- Carries a frameless glass door on its hinge pin, inside a culture incubator.
- Datum: the upright pin, 4 mm thick, and the hinge's mid-height.
- The fixed leaf's knuckles, 7.3 mm across, hold the pin from 15 to 30 mm above and below the middle. In the 30 mm between them there must also be room for a 0.8 mm washer underneath and 0.4 mm of play.
- A soft pad, 18 x 54 mm, lies between leaf and glass. Its front is 2.15 mm in front of the axis and its middle 35 mm from it. The leaf must press on all of it.
- Two M4 screws pass through, 35 mm from the axis and 18 mm above and below the middle. Spacer sleeves, 8 mm across, butt against the leaf.
- The outer door closes to 9 mm in front of the axis.
- Load at the top hinge: 98 N along the glass, away from the pin, and 71 N down.
- Wiped with 70 % ethanol. 6,000 a year, two per door.

Glass can't take point loads, so this leaf is first a pressure plate and only then a hinge. It is a flat strip of 1.5 mm stainless 304 with one curled knuckle, cut by laser and curled in a simple press tool. At 6,000 a year a progressive die would hardly earn back its cost.

- **Plate.** It is 60 mm high and ends 44 mm from the axis, which just covers the pad's far edge. The two outer corners are cut off by 2 mm.
- **Holes 4.8 mm.** They let the M4 screws through but still give the 8 mm sleeves a seat, so the sleeves set how far the pad is squeezed.
- **Knuckle 28.8 mm long.** With the washer and the play it fills the 30 mm gap. The bore is 4.3 mm.
- **Cut-backs.** Above and below the knuckle the plate starts 4.65 mm from the axis, 1 mm clear of the fixed knuckles.
- **Strength.** The pull acts 2.9 mm beside the sheet's middle. At the neck that gives 98 x 2.9/(28.8 x 1.5²/6) = 26 MPa. The 71 N down adds 71 x 4.65/(1.5 x 28.8²/6) = 1.6 MPa. Together that is low for 304.

The model, in build123d:

```python
"""Glass leaf."""

from build123d import *

PLATE = 1.5
HALF = 240
CLEAR = 4.8
GLASS = 5
GLASS_BACK = -5
PAD_SET = 1
KNUCKLE_GAP = 0.15
GLASS_FRONT = GLASS_BACK - GLASS
GLASS_PIN = 4
GLASS_LEAF_HEIGHT = 60
GLASS_SCREW_PITCH = 36
GLASS_AXIS = (-205, GLASS_FRONT - PAD_SET + GLASS_PIN / 2 + KNUCKLE_GAP)
GLASS_SCREW_X = -170


def facing(way, *points):
    """Places on a face, their z pointing out of it."""
    return [Plane(point, x_dir=(0, 1, 0) if way[0] else (1, 0, 0), z_dir=way).location for point in points]


def on_side(side, *points, x=HALF):
    return facing((side, 0, 0), *[(side * x, y, z) for y, z in points])


def pairs(middles, pitch):
    return [middle + side * pitch / 2 for middle in middles for side in (-1, 1)]


CUT = Mode.SUBTRACT


def holes(places, d, reach=4):
    with Locations(*places):
        Cylinder(d / 2, 2 * reach, mode=CUT)


def block(xs, ys, zs, mode=Mode.ADD):
    with Locations((sum(xs) / 2, sum(ys) / 2, sum(zs) / 2)):
        Box(*[abs(b - a) for a, b in (xs, ys, zs)], mode=mode)


def knuckles(pin, t, height, spans, cut_to):
    """Curls a leaf that lies along +y round the z axis, over the spans, and cuts it back between them."""
    r = pin / 2 + KNUCKLE_GAP
    for low, high in spans:
        with BuildSketch(Plane.XY.offset(low), mode=Mode.PRIVATE) as curl:
            Circle(r + t)
            Circle(r, mode=CUT)
            Rectangle(r + t, r + t, align=Align.MIN, mode=CUT)
        extrude(curl.sketch, high - low)
    ends = [-height / 2, *[z for span in spans for z in span], height / 2]
    for low, high in zip(ends[::2], ends[1::2]):
        if high > low:
            block((0, r + t), (0, cut_to), (low, high), CUT)


def flat_leaf(pin, t, height, spans, reach, pitch):
    r = pin / 2 + KNUCKLE_GAP
    with BuildPart() as leaf:
        block((r, r + t), (0, reach + 9), (-height / 2, height / 2))
        chamfer(leaf.edges().filter_by(Axis.X).group_by(Axis.Y)[-1], 2)
        knuckles(pin, t, height, spans, r + t + 1)
        holes(on_side(1, *[(reach, z) for z in pairs([0], pitch)], x=r), CLEAR)
    return leaf.part


END_PLAY = 0.4

quarter = GLASS_LEAF_HEIGHT / 4

result = flat_leaf(GLASS_PIN, PLATE, GLASS_LEAF_HEIGHT, [(0.8 - quarter, quarter - END_PLAY)], GLASS_SCREW_X - GLASS_AXIS[0], GLASS_SCREW_PITCH)
```
